A small float holds up the end of a cord at the surface of a pool, and this is its upper half, 30,000 a year. The lower half is round, 65 mm across at the joint, with a flat land from 31.2 to 32.5 mm radius and, just inside it, a locating tongue that stands 2.5 mm up, from 30 to 31 mm radius at its tip and widening outside to 31.2 mm at its foot; the joint is never opened and must stay watertight. The upper half should displace at least 60 cm³, weigh under 25 g, and stand years of sun, chlorine and knocks on stone.

A closed hollow shell gives the most lift for its weight, and its thin wall has to survive the sun. That points to ASA, moulded and then welded to the lower half, with no seal to age.

The shell is 68 mm across at the joint and 28.4 mm high. It displaces about 78 cm³. Its walls, 2.5 mm thick and a little more at the sides, take about 20.5 cm³ of ASA and weigh about 22 g.

A hollow that simply followed the outside would be 31.1 to 31.4 mm in radius at the joint and close in above it, to about 30.8 mm on two sides at the height of the tongue's tip. The tongue would foul the wall there by 0.1 to 0.2 mm, and the halves would not seat freely. So the lowest 3 mm of the inside are a round bore of 31.3 mm radius at the joint, with half a degree of draft. It clears the tongue's foot by 0.1 mm, so that the tongue centres the two halves before welding, ends 0.5 mm above the tongue's tip, and leaves about 2.5 mm of wall. The rim stands 1.5 mm out over the lower half, which hides the weld's edge from above.

From the joint the sides close in all the way up, so the part leaves a plain two-part mould, split at the weld face. A ridge in two steps runs across the top.

The model, in FreeCAD:

```python
"""Float top."""

import FreeCAD as App
import Part
from FreeCAD import Vector

FLOAT_R = 34
FLOAT_ROWS = [(FLOAT_R, FLOAT_R, 16, 30, 0), (33.4, 33.6, 15.7, 29.6, 7), (31.6, 32.9, 14.8, 29.2, 13.5), (28, 31.6, 13.2, 28.6, 18), (22.5, 30.2, 11.5, 28.2, 20.3),
              (21.8, 29.4, 11, 27.6, 21.7), (18.6, 27.8, 10, 26.4, 23), (16.8, 25.8, 8.8, 24.6, 26.2), (12, 19, 6.4, 18, 27.6), (6, 9, 3.6, 8.2, 28.4)]  # half width, half length, corner, height
FLOAT_WALL = 2.5
BORE_R, BORE_H = (31.3, 31.27), 3  # takes the lower half's tongue: radius at the joint and at the bore's end, height


def grown(half, out=0, up=0):
    """A half outline moved outward in plan, and up."""
    whole = [Vector(x, y, 0) for x, y, _ in half] + [Vector(-x, y, 0) for x, y, _ in half[-2:0:-1]]
    row = []
    for k, (x, y, z) in enumerate(half):
        a, b = [(q - p).normalize().cross(Vector(0, 0, 1)) for p, q in ((whole[k - 1], whole[k]), (whole[k], whole[k + 1]))]
        step = (a + b) * (out / (1 + a.dot(b)))
        row.append((x + step.x, y + step.y, z + up))
    return row


def ring(half, blend):
    """The closed wire of arcs through a half outline and its mirror image, with blended corners."""
    points = [Vector(*p) for p in half] + [Vector(-x, y, z) for x, y, z in half[-2:0:-1]]
    spans, edges = [], []
    for k in range(1, len(points), 2):
        arc = Part.Arc(points[k], points[(k + 1) % len(points)], points[(k + 2) % len(points)])
        first, last = arc.FirstParameter, arc.LastParameter
        trim = min(blend / arc.length(), 0.4) * (last - first)
        spans.append(arc.toShape(first + trim, last - trim))
    for a, b in zip(spans, spans[1:] + spans[:1]):
        start, end = a.valueAt(a.LastParameter), b.valueAt(b.FirstParameter)
        reach = (end - start).Length / 3
        corner = Part.BezierCurve()
        corner.setPoles([start, start + a.tangentAt(a.LastParameter) * reach,
                         end - b.tangentAt(b.FirstParameter) * reach, end])
        edges += [a, corner.toShape()]
    return Part.Wire(edges)


def skin(rings, creases):
    """A solid lofted through rings, smooth from one crease to the next; open ends are closed flat."""
    faces = [Part.Face(rings[0]), Part.Face(rings[-1])]
    for a, b in zip(creases, creases[1:]):
        faces += Part.makeLoft(rings[a:b + 1], False, b - a == 1, False, 8).Faces
    sewn = Part.makeCompound(faces)
    sewn.sewShape()
    return Part.Solid(sewn.Shells[0])


def float_skin(wall):
    """A cap with a two-step ridge across it (wall 0), or the room inside."""
    rows = [grown([(0, -long, z), (x, -y, z), (wide, 0, z), (x, y, z), (0, long, z)], -wall, -wall * (0.4 + z / 45)) for wide, long, x, y, z in FLOAT_ROWS]
    rings = [ring(row, 4) for row in rows]
    return skin(rings, (0, 4, 5, 6, 7, 9))


room = float_skin(FLOAT_WALL)
room = room.common(Part.makeBox(80, 80, 40, Vector(-40, -40, BORE_H)))
room = room.fuse(Part.makeCone(*BORE_R, BORE_H))  # the bore round the tongue

top = float_skin(0).cut(room)

result = top
Part.show(result)
```
